Each rotor of a small drone has two blades that swing freely so they can fold, and this part holds them to the motor and gives them their pivots. Its datum is the shaft axis on top of a flat seat plate: the motor's 5 mm centring stub stands 1.7 mm above that face, M2 screws 12 mm long go down into the motor 9 mm either side of the axis with the thread starting 2.3 mm below the face, and each blade has an eye 5 mm thick, 7.8 mm outside and 4.3 mm in bore, beyond which, from about 6 mm off its pivot, the blade rises higher than the eye. At 7,100 rpm a 3.3 g blade with its mass 48 mm out pulls with about 88 N, the motor's torque peaks at 0.044 N·m, and with four rotors a craft the need is 200,000 a year, for outdoor use.

The blades must stay loose although the screws are tight. So the hub has two sleeves, 4.1 mm across and 5.2 mm long, that the screws clamp against the seat plate. Each eye turns on its sleeve with 0.2 mm of end play. The pull of 88 N on 4.1 × 5 mm is 4.3 MPa, light for moulded glass-filled nylon.

A bridge 1.7 mm thick joins the sleeves over the blade roots. It is 27 mm long and 9 mm wide, so its round ends stop 4.5 mm from each pivot, short of where the blade rises. A middle post of 7.8 mm stands between the eyes with 1.2 mm to spare. Its pocket fits over the motor's stub and centres the propeller, which the screws in their 2.15 mm holes would not do, as they leave 0.15 mm of play. The pocket is 4.96 mm across at its roof, narrower than the stub, which ends well below. Its draft opens it to 5.05 mm at the top of the stub, so it leaves 0.05 mm of play. A pocket 5.05 mm across at its roof would open to 5.14 mm there and leave 0.14 mm, hardly better than the screws.

Every shape opens along the shaft, so the mould needs no slides.

CAD program (FreeCAD, mm):

```python
"""Propeller hub. A bridge over both blade roots: its sleeves are their pivots, its middle sits on the bell's pilot."""

import math
import FreeCAD as App
import Part
from FreeCAD import Vector

SHELL_DRAFT = 0.7  # degrees, on the middle post and its pocket
BELL_PILOT = 5
PIVOT_R = 9
SLEEVE_D = 4.2
EYE_D = 7.8
EYE_H = 5
BLADE_PLAY = 0.1
HUB_T = 1.7


def slope(degrees):
    return math.tan(math.radians(degrees))


def peg(d, tip, root, at=(0, 0), lean=SHELL_DRAFT):
    """A boss, or the pin that forms a hole: d across at its tip, drafted toward its root."""
    h = abs(root - tip)
    return Part.makeCone(d / 2, d / 2 + h * slope(lean), h, Vector(at[0], at[1], tip), Vector(0, 0, root - tip))


HUB_H = EYE_H + 2 * BLADE_PLAY


def hub_pocket():
    """Narrower than the pilot at its roof: its draft opens it to 0.05 of play at the pilot's top."""
    return peg(BELL_PILOT - 0.04, HUB_H, -0.1)


def slot(length, width, z):
    """A slot's face at height z: length between the centres of its round ends."""
    x, r = length / 2, width / 2
    return Part.Face(Part.Wire([
        Part.LineSegment(Vector(-x, -r, z), Vector(x, -r, z)).toShape(),
        Part.Arc(Vector(x, -r, z), Vector(x + r, 0, z), Vector(x, r, z)).toShape(),
        Part.LineSegment(Vector(x, r, z), Vector(-x, r, z)).toShape(),
        Part.Arc(Vector(-x, r, z), Vector(-x - r, 0, z), Vector(-x, -r, z)).toShape(),
    ]))


hub = slot(2 * PIVOT_R, EYE_D + 1.2, HUB_H).extrude(Vector(0, 0, HUB_T))
hub = hub.makeChamfer(0.5, [e for e in hub.Edges if e.CenterOfMass.z > HUB_H + HUB_T - 0.01])
posts = [peg(EYE_D, 0, HUB_H)]
posts += [peg(SLEEVE_D - 0.1, 0, HUB_H, (x, 0), 0.55) for x in (PIVOT_R, -PIVOT_R)]
hub = hub.multiFuse(posts).removeSplitter()
hub = hub.cut(hub_pocket())
for x in (PIVOT_R, -PIVOT_R):
    hub = hub.cut(peg(2.15, 0, HUB_H + HUB_T, (x, 0), 0.55))

result = hub
Part.show(result)
```
